Please design the driven pulley for a robot vacuum's side brush. It sits at the top of the brush's shaft and also keeps shaft and brush from dropping out.

Take the top of the bearing tower as datum. The tower is 8.5 mm across there, with a 2.7 mm bore. The shaft is knurled steel, 2.5 mm thick, and ends 6.2 mm above the tower. A round polyurethane belt of 1.5 mm runs 2.3 mm above the tower, stretched by 7 to 8 %. It comes from a pulley of 9.5 mm pitch diameter that turns at 228 rpm, and the brush should turn at 114 rpm. The belt may slip at about 25 mN·m at the brush, which protects the gears.

When the owner pulls the brush off, 12 N drags the pulley down on the tower. Yearly need: 200,000, two per robot.

Half the speed means twice the pitch diameter, 19 mm. The belt lies in a 60° groove with a floor of 17.5 mm, between flanges of 21 mm. At 25 mN·m the two runs of belt differ by 25/9.5 = 2.6 N.

The underside runs 0.2 mm above the tower and takes the 12 N pull as a thrust face, so I choose acetal, which slides well and holds a press fit. The hub is 5.7 mm across, with a blind bore of 2.44 mm that is 6 mm deep. The shaft's end meets the bore's 1 mm floor, and that sets both the belt's height and the brush's end play.

A solid wheel 4.2 mm thick would sink and cool slowly. The rim therefore joins the hub by a 1.2 mm web with four 1 mm ribs. The groove is an undercut all round, so two slides close round the pulley in the mould.

The model, in CadQuery:

```python
"""Brush pulley. Its origin lies on its axis at the belt's middle, 2.3 mm above the bearing tower.
Values named _H are heights above the floor that the robot sweeps; the tower's top is at 41.3."""

import math
import cadquery as cq

DRAFT = 1
LEAD_IN = 0.3
PRESS = 0.06  # a moulded bore is this much smaller than the knurled steel that is pressed into it
FLOOR = 1  # of a blind bore: the stop that a shaft is pressed home against
DRIVER_H = 9.5
BRUSH_SHAFT_D, BRUSH_SHAFT_L, BRUSH_SHAFT_H = 2.5, 37, DRIVER_H + FLOOR
BELT_D = 1.5
BELT_H = 43.6
BIG_PULLEY_D = 19
PULLEY_W = 4.2


def slope(degrees):
    return math.tan(math.radians(degrees))


def turned(*profile):
    """A revolve about z through (radius, height) corners."""
    return cq.Workplane("XZ").polyline(profile).close().revolve(360, (0, 0, 0), (0, 1, 0))


def belt_groove(pitch_d, flange):
    """Corners of a 60 degree groove, from below; the belt's middle lies at height 0."""
    floor = (pitch_d - BELT_D) / 2
    narrow = BELT_D / 2 * slope(30)
    wide = narrow + (flange - floor) * slope(30)
    return [(flange, -wide), (floor, -narrow), (floor, narrow), (flange, wide)]


flange, half = BIG_PULLEY_D / 2 + 1, PULLEY_W / 2
inner, shaft_end = (BIG_PULLEY_D - BELT_D) / 2 - 1.2, BRUSH_SHAFT_H + BRUSH_SHAFT_L - BELT_H

wheel = turned(
    (0, -half), (flange, -half), *belt_groove(BIG_PULLEY_D, flange), (flange, half),
    (inner, half), (inner - 0.1, 1.2 - half), (0, 1.2 - half),
)
hub_r, hub_end = (BRUSH_SHAFT_D + 3.2) / 2, shaft_end + FLOOR
hub = turned((0, -half), (hub_r, -half), (hub_r - (hub_end + half) * slope(DRAFT), hub_end), (0, hub_end))
spoke = (
    cq.Workplane("XY", origin=(0, 0, 1.2 - half))
    .rect(2 * inner + 0.6, 1)
    .extrude(2 * half - 1.5, taper=DRAFT)
)
bore_r = (BRUSH_SHAFT_D - PRESS) / 2
bore = turned(
    (0, -half), (bore_r + LEAD_IN, -half), (bore_r, LEAD_IN - half), (bore_r, shaft_end), (0, shaft_end)
)

result = (
    wheel.union(hub)
    .union(spoke)  # spokes
    .union(spoke.rotate((0, 0, 0), (0, 0, 1), 90))
    .cut(bore)
)
```
